Two upright lever plates on a grab's jaw hold a cylinder pin between them. They need a tie low down on their outer side, so that they stand as one and rubble cannot get in behind the cylinder's eye.

Datum is the pin's axis:
- the plates' facing sides are 84 mm apart
- the cylinder's eye, 60 mm diameter, turns on the pin, and reaches from the first plate to 21 mm short of the second
- a fixed sleeve, also 60 mm in diameter, fills the last 20 mm
- the top outer edge of the jaw's shell lies 15 mm outward and 79 mm below

There is no set working load, only side knocks and falling rubble. Make 400 a year.

A flat plate across the gap does both jobs. It is 84 mm wide, to meet both lever plates, and is welded to them along its side edges. With no set load, 6 mm of S355 is chosen for easy welding; it is laser cut.

The plate stands with its inner face 16 mm outward of the pin, just outside the shell's top edge, and its foot meets the shell's outer face 81 mm below the pin.

Most of it is 49 mm high and ends 32 mm below the pin, so the eye turns freely. The last 20 mm of the width lies under the fixed sleeve, where nothing moves. There the plate rises about 7 mm more and closes the gap up to the sleeve.

The model, in CadQuery:

```python
"""Wide web, drawn flat: x runs from the first lever plate to the second, y goes up from the foot, and z = 0 is the middle of the thickness.

The origin lies 19 mm outward of the pin's axis and 81 mm below it. LEVER_PIN, TUBE and BELLY are (outward, height) on the whole grab, not from the pin.
"""

import math
import cadquery as cq

LEVER_PIN = (235, 507)
TUBE = (212, 413)
TUBE_D = 70
BELLY = (139, 290)
SHELL_R = 155
SHELL_T = 6
LUG_T = 12
MIDDLE_T = 16
LEVER_X = 82
MIDDLE_X = -16
EYE_R = 30
WEB_T, WEB_Y, WEB_TOP = 6, 254, 475
SIDE_PLAY = 1
CYLINDER_EYE_L = 62


def bearing(start, end):
    return math.degrees(math.atan2(end[1] - start[1], end[0] - start[0]))


SHELL_LEAN = bearing(BELLY, TUBE) - math.degrees(math.acos((SHELL_R - SHELL_T - TUBE_D / 2) / math.dist(BELLY, TUBE)))
MIDDLE_FACE = MIDDLE_X + MIDDLE_T / 2
CYLINDER_X = MIDDLE_FACE + SIDE_PLAY + CYLINDER_EYE_L / 2
SPACER_X = CYLINDER_X + CYLINDER_EYE_L / 2 + SIDE_PLAY
SPACER_L = LEVER_X - LUG_T / 2 - SPACER_X
WEB_FOOT = TUBE[1] + (TUBE_D / 2 + SHELL_T - (WEB_Y - WEB_T / 2 - TUBE[0]) * math.cos(math.radians(SHELL_LEAN))) / math.sin(math.radians(SHELL_LEAN))

width, height = LEVER_X - LUG_T / 2 - MIDDLE_FACE, WEB_TOP - WEB_FOOT
step = LEVER_PIN[1] - math.sqrt(EYE_R ** 2 - (WEB_Y - WEB_T / 2 - LEVER_PIN[0]) ** 2) - WEB_FOOT  # up to the spacer

result = (
    cq.Workplane("XY")
    .polyline([(0, 0), (width, 0), (width, step), (width - SPACER_L, step), (width - SPACER_L, height), (0, height)])
    .close()
    .extrude(WEB_T / 2, both=True)
)
```
